A bail handle swings on two of these, one at each side of a carried appliance. Measured outward from the face of the threaded insert in the housing:
- The insert has an M5 thread from 1.5 to 7 mm deep, and a brass flange 8 mm across to seat on.
- The handle's eye lies on that face. It is 3.2 thick with a hole of 8.2, and must keep turning through 90° after tightening.
- A wave washer, 16 × 8.4 × 0.5, goes on the eye and must stay lightly squeezed, in about 0.7 mm, to give friction.
- The eye's recess is 24 across and ends 8.5 mm beyond its floor. A soft cap fills the outer 4 mm near the recess's wall.
- 200 N on the handle puts 100 N across each pivot.
- It is driven from outside with a key.
- 60,000 a year, for damp rooms.

The handle must turn while the screw stays tight, so the screw clamps on its own shoulder and not on the handle. The shoulder is 8 in diameter and 3.9 long: 3.2 for the eye and 0.7 for the squeezed washer.

The load acts 1.6 mm from the insert's face, and so 3.1 mm from the insert's first thread. On the thread's 4.02 mm core that makes 100 × 3.1 / 6.4 mm³ = 48 MPa, even if the shoulder's seat gave no help. That is far below the yield of C10C.

At 60,000 a year cold heading suits this shape. The M5 blank is extruded, head and shoulder are upset in two blows, and the thread is rolled. C10C flows well enough for the step from 4.48 to a 14 mm head. The head covers most of the washer and is 4 thick, so a 4 mm hexagon socket can go 3 deep. The thread stops 0.8 short of the shoulder, which lets the shoulder seat fully. Zinc plating keeps off rust.

Each swing of the handle drags on the head through the washer and could work the screw loose. A nylon patch locks it, put on the thread after plating, where it engages the insert. The patch is not drawn.

The part in FreeCAD (millimetres):

```python
"""Pivot screw. It locks by a nylon patch on its thread, which is not drawn."""

import math

import FreeCAD as App
import Part
from FreeCAD import Vector

PIVOT_D, PIVOT_L, PIVOT_THREAD, PIVOT_THREAD_L, PIVOT_HEAD, PIVOT_HEAD_T = 8, 3.9, 5, 7, 14, 4
PIVOT_NECK, PIVOT_RUN_OUT, PIVOT_KEY, PIVOT_SOCKET = 4.48, 0.8, 4, 3  # M5 blank, and the socket
HEAD_R = 0.5  # rounding of the head's top edge


def lathed(edges):
    """A closed profile in the XZ plane revolved about z."""
    return Part.Face(Part.Wire(edges)).revolve(Vector(0, 0, 0), Vector(0, 0, 1), 360)


head, thread = PIVOT_HEAD / 2, PIVOT_THREAD / 2
top = PIVOT_L + PIVOT_HEAD_T

# (radius, z), from the inner end of the head's rounding round to its outer end
profile = [
    (head - HEAD_R, top),
    (0, top),
    (0, -PIVOT_THREAD_L),
    (thread - 0.5, -PIVOT_THREAD_L),
    (thread, 0.5 - PIVOT_THREAD_L),
    (thread, -PIVOT_RUN_OUT),
    (PIVOT_NECK / 2, -PIVOT_RUN_OUT),
    (PIVOT_NECK / 2, 0),
    (PIVOT_D / 2, 0),
    (PIVOT_D / 2, PIVOT_L),
    (head, PIVOT_L),
    (head, top - HEAD_R),
]
points = [Vector(r, 0, z) for r, z in profile]
middle = Vector(head - HEAD_R, 0, top - HEAD_R) + Vector(1, 0, 1).normalize() * HEAD_R
rounding = Part.Arc(points[-1], middle, points[0]).toShape()
screw = lathed(Part.makePolygon(points).Edges + [rounding])

key_r = PIVOT_KEY / 2 / math.cos(math.radians(30))  # to a corner of the hexagon
corners = [
    Vector(key_r * math.cos(math.radians(60 * i)), key_r * math.sin(math.radians(60 * i)), top)
    for i in range(6)
]
socket = Part.Face(Part.makePolygon(corners + corners[:1])).extrude(Vector(0, 0, -PIVOT_SOCKET))

result = screw.cut(socket)
Part.show(result)
```
